- Ties a quadcopter's two front motor mounts to its nose, so that a head-on crash doesn't fold the front arms back.
- Positions from the centre line x = 0, nose towards -y, in mm. Nose screws, M3: (±13.8, -54). Motor screws, M3, two to each motor: (±103.9, -59.3) and (±118.5, -52.7). All enter from below.
- Its top lies against the body's underside at the nose. At the motors the 5 mm thick arms lie 3 mm higher, on spacers with a spigot 5.03 in diameter and 2 long, which must stay in this piece when an arm is removed.
- Motor screws are 16 long and should reach 3 into the motor.
- Between the nose screws the camera, 19 wide and centred on x = 0, dips 1.8 below the body's underside as it tilts, as far forward as y = -53. This piece must stay clear of it.
- Load: its share of a 100 N upward knock at a motor, and frontal hits.
- Flown over grass; weight matters. 400 a year.

The screws fix the thickness: 16 less 3 in the motor, 5 in the arm and 3 in the spacer leaves 5 mm. I mill it from 7075-T6 sheet with the rolling direction along the span, because that is how it is loaded.

It is one flat beam from motor to motor, about 7 mm wide between nose and motor, and wider at the nose screws. At each end it follows the two motor screws with a 4 mm radius. Pockets from below leave a 1 mm skin and side walls, which carry the bending at less weight than a solid bar.

The spacers sit in 5 mm reamed seats, 0.03 mm smaller than their spigots, so they stay put by press fit. The seats are 3 mm deep for a 2 mm spigot, so the spacer's shoulder lands on the face before the spigot bottoms. That leaves 2 mm of metal under each seat for the screw head to pull on.

The model, in FreeCAD:

```python
"""Front brace."""

import math
import FreeCAD as App
import Part
from FreeCAD import Vector

BRACE_T = 5
EDGE = 0.4  # chamfer round the upper edge
M3_CLEAR = 3.2
LEAD_IN = 0.3  # chamfer on each screw hole, on the side where the screw enters


def along(point, angle, distance):
    return point[0] + distance * math.cos(math.radians(angle)), point[1] + distance * math.sin(math.radians(angle))


def both(*points):
    """Each point on the left side, and its twin on the right."""
    return [(side * x, *rest) for x, *rest in points for side in (1, -1)]


ARM_REACH = 92
FRONT_ROOT, FRONT_ANGLE = (25, -23.8), -20.5
FRONT_MOTOR = along(FRONT_ROOT, FRONT_ANGLE, ARM_REACH)
NOSE_POST = (13.8, -54)
MOTOR_PCD = 16
BRACE_BOLTS = [along(FRONT_MOTOR, FRONT_ANGLE + turn, MOTOR_PCD / 2) for turn in (225, 45)]
NOSE_BUMPS = [(1, -69.6, -3), (6.5, -66, 3)]
BRACE_END = 4
BRACE_RIM = [*NOSE_BUMPS, (13, -72, -4), (*BRACE_BOLTS[0], BRACE_END), (*BRACE_BOLTS[1], BRACE_END), (96, -46.5, -10),
             (27, -53.5, -6.5), (NOSE_POST[0] + 1.4, NOSE_POST[1], 5), (4.5, -54, -5.2)]
ARM_FLOOR = 1
POCKET_R = 1.7
BRACE_POCKETS = [[(4.5, -67.2), (22, -66.1), (22, -60.8), (18, -58), (11.5, -58), (4.5, -61.2)], [(23.2, -66.1), (60, -64.3), (60, -59.6), (23.2, -61.4)],
                 [(61.2, -64.2), (99.5, -62.3), (99.5, -57.5), (61.2, -59.5)], [(108.8, -60.1), (115.5, -57), (113.4, -52.2), (106.7, -55.3)]]
SPIGOT_SEAT = 5
SPIGOT_SEAT_L = 3


def mirrored(half):
    """A whole outline from its left half."""
    return half + [(-x, *rest) for x, *rest in half[::-1] if x]


def outline(circles):
    """The face inside a belt that runs round the circles: arcs, joined by their tangents."""
    pairs = zip(circles, circles[1:] + circles[:1])
    leave = [math.atan2(b[1] - a[1], b[0] - a[0]) - math.asin((b[2] - a[2]) / math.dist(a[:2], b[:2])) for a, b in pairs]
    arcs = []
    for k, (x, y, r) in enumerate(circles):
        way = math.copysign(1, r)
        turn = way * (way * (leave[k] - leave[k - 1]) % math.tau)
        arcs.append([Vector(x + r * math.sin(leave[k - 1] + f * turn), y - r * math.cos(leave[k - 1] + f * turn), 0) for f in (0, 0.5, 1)])
    edges = []
    for arc, following in zip(arcs, arcs[1:] + arcs[:1]):
        edges += [Part.Arc(*arc).toShape(), Part.LineSegment(arc[2], following[0]).toShape()]
    return Part.Face(Part.Wire(edges))


def pockets(depth, paired):
    """The room of an underside's pockets, from their corners; each has a twin on the right."""
    rooms = []
    for corners in paired:
        plan = Part.makePolygon([Vector(x, y, 0) for x, y in corners + corners[:1]])
        room = Part.Face(plan).extrude(Vector(0, 0, depth))
        room = room.makeFillet(POCKET_R, [e for e in room.Edges if e.BoundBox.ZLength > depth / 2])
        rooms += [room, room.mirror(Vector(0, 0, 0), Vector(1, 0, 0))]
    return rooms


def screw_hole(point, direction, radius, depth):
    """A hole from the point along the direction, with a lead-in at its mouth."""
    bore = Part.makeCylinder(radius, depth, point, direction)
    return bore.fuse(Part.makeCone(radius + LEAD_IN, radius, LEAD_IN, point, direction))


UP, DOWN = Vector(0, 0, 1), Vector(0, 0, -1)

brace = outline(mirrored(BRACE_RIM)).extrude(Vector(0, 0, BRACE_T))
upper_rim = [e for e in brace.Edges if e.CenterOfMass.z > BRACE_T - EDGE / 2]
brace = brace.makeChamfer(EDGE, upper_rim)
brace = brace.cut(pockets(BRACE_T - ARM_FLOOR, BRACE_POCKETS))
brace = brace.cut([screw_hole(Vector(x, y, 0), UP, M3_CLEAR / 2, BRACE_T + 1) for x, y in both(NOSE_POST, *BRACE_BOLTS)])
brace = brace.cut([screw_hole(Vector(x, y, BRACE_T), DOWN, SPIGOT_SEAT / 2, SPIGOT_SEAT_L) for x, y in both(*BRACE_BOLTS)])

result = brace.removeSplitter()
Part.show(result)
```
